A water-lubricated thruster rotor turns at 3,600 rpm on this shaft. Set zero at the outer face of the tail bush, plus toward the nose: the two plastic bushes have 5.03 mm bores, are 5 mm long, and their outer faces are at 0 and 37 mm. A 5 mm bore collar, 6 mm long with an M3 set screw, sits 0.1 mm beyond the nose bush. The aluminium rotor hub has a 5 mm bore from -0.1 to -6.6 mm, chamfered 0.2 mm at its aft end, then a recess 6.2 mm wide that is closed by the propeller at -8 mm. In reverse the propeller pulls the hub aft with 50 N, and the shaft must pass that pull to the collar. It runs unsealed in sea water; 240 a year are needed.

The reverse pull should not hang on a press fit alone, so the shaft has a head behind the hub. At 5.9 mm diameter it bears on about 4.4 mm² of the hub, clear of the bore's chamfer: 50 / 4.4 = 11 MPa. It is 1.2 mm thick and ends 0.2 mm short of the propeller.

Stainless 316 stands the sea water that also lubricates the bushes. The shaft is cut from bar and ground under its head to two diameters: 4.96 mm where it runs, which leaves 0.07 mm in the bushes, and 5.03 mm over the last 6.1 mm, a press in the hub. The thinner part goes through the hub first, so only the press length needs force.

The change of diameter lies 0.5 mm behind the tail bush, so the larger size never enters it. The nose end reaches 44 mm, just past the collar, and is chamfered for assembly.

The part in build123d (millimetres):

```python
"""Rotor shaft. Its head takes the pull of reverse thrust.

The nose is toward +z, and the tail bush's outer face, the brief's zero, is at z = -28.
"""

from build123d import *

TUBE_END = -27
BUSH_T = 1
HUB_BOSS = TUBE_END - BUSH_T - 0.1
HUB_BACK = -36
SHAFT_D, SHAFT_FRONT, SHAFT_STEP, SHAFT_HEAD, HEAD_D = 5, 16, HUB_BOSS - 0.4, HUB_BACK + 1.4, 5.9


def outline(corners, plane=Plane.XY):
    """A sketch through corners (x, y) or (x, y, radius)."""
    with BuildSketch(plane) as sketch:
        with BuildLine():
            Polyline(*[c[:2] for c in corners], close=True)
        make_face()
        for x, y, radius in (c for c in corners if len(c) == 3):
            fillet(sketch.vertices().sort_by_distance((x, y, 0))[0], radius)
    return sketch.sketch


def profile(*corners):
    """A half section to revolve about Z, through corners (diameter, z) or (diameter, z, chamfer)."""
    spots, points = [Vector(c[0] / 2, c[1]) for c in corners], []
    for k, corner in enumerate(corners):
        near = (spots[k - 1], spots[(k + 1) % len(spots)])
        points += [spots[k] + (p - spots[k]).normalized() * corner[2] for p in near] if len(corner) == 3 else [spots[k]]
    return outline([(p.X, p.Y) for p in points], Plane.XZ)


SHAFT_RUN, SHAFT_PRESS = SHAFT_D - 0.04, SHAFT_D + 0.03

with BuildPart() as shaft:
    revolve(profile((0, SHAFT_FRONT), (SHAFT_RUN, SHAFT_FRONT, 0.4), (SHAFT_RUN, SHAFT_STEP), (SHAFT_PRESS, SHAFT_STEP), (SHAFT_PRESS, SHAFT_HEAD),
                    (HEAD_D, SHAFT_HEAD), (HEAD_D, HUB_BACK + 0.2), (0, HUB_BACK + 0.2)), Axis.Z)

result = shaft.part
```
